The highest surface of a small mower is a 3 mm steel plate, 398 mm wide. This part carries the plate's rear edge and lifts it at least 10 mm above its front support, so that rain runs off. It rests on two flat nut heads, 360 mm apart and 1.5 mm proud of a cross member, and an M6 screw passes down through plate and part into each. The plate's flat strip above it is 34 mm deep from front to rear. Someone leaning on the middle puts 500 N on it, and it should not touch the cross member. It will be welded to the plate and painted; 400 a year.

This is a beam on two supports. With 500 N in the middle of 360 mm it must carry 45 N m.

I choose square S235 tube, 15 × 15 × 1.5 mm. With its round corners the section modulus is 306 mm³, so the stress is 147 MPa, with the welded plate's help left out. It bends 1.0 mm, less than the 1.5 mm gap below. The 15 mm height also gives the plate its fall, and the width sits well within the flat strip.

The tube is sawn to 394 mm, 2 mm short of the plate at each end. Two 10 mm holes are drilled through, 360 mm apart. They take short sleeves round the screws, so that tightening doesn't crush the walls. Such holes leave only 2.5 mm of wall on either side, but they lie at the supports, where the beam's bending is smallest.

CAD program (build123d, mm):

```python
"""Top tube."""

from build123d import *

TOP_SLEEVE = (10, 1.5)
TOP_TUBE, TOP_TUBE_L, TOP_BOLT_X = (15, 15, 1.5), 394, 180
SIDES = (1, -1)
CUT = Mode.SUBTRACT


def boss(d, z0, z1, *places, on=Plane.XY, mode=Mode.ADD):
    """Cylinders from z0 to z1, square to a plane."""
    with Locations(*[on.location * Pos(u, v, (z0 + z1) / 2) for u, v in places or [(0, 0)]]):
        Cylinder(d / 2, abs(z1 - z0), mode=mode)


def bore(d, z0, z1, *places, on=Plane.XY):
    boss(d, z0, z1, *places, on=on, mode=CUT)


def pad(size, radius, z0, z1, at=(0, 0), on=Plane.XY, mode=Mode.ADD):
    """A rectangle with round corners, from z0 to z1."""
    with BuildSketch(on.offset(z0)) as outline:
        with Locations(at):
            RectangleRounded(*size, radius) if radius else Rectangle(*size)
    extrude(outline.sketch, amount=z1 - z0, mode=mode)


def tube(section, length):
    """Rectangular tube along z, from 0: width, height and wall."""
    w, h, wall = section
    pad((w, h), 1.5 * wall, 0, length)
    pad((w - 2 * wall, h - 2 * wall), wall / 2, 0, length, mode=CUT)


with BuildPart() as top:
    tube(TOP_TUBE, TOP_TUBE_L)
    bore(TOP_SLEEVE[0], -TOP_TUBE[1], TOP_TUBE[1], *[(0, TOP_TUBE_L / 2 + s * TOP_BOLT_X) for s in SIDES], on=Plane.XZ)

result = top.part
```
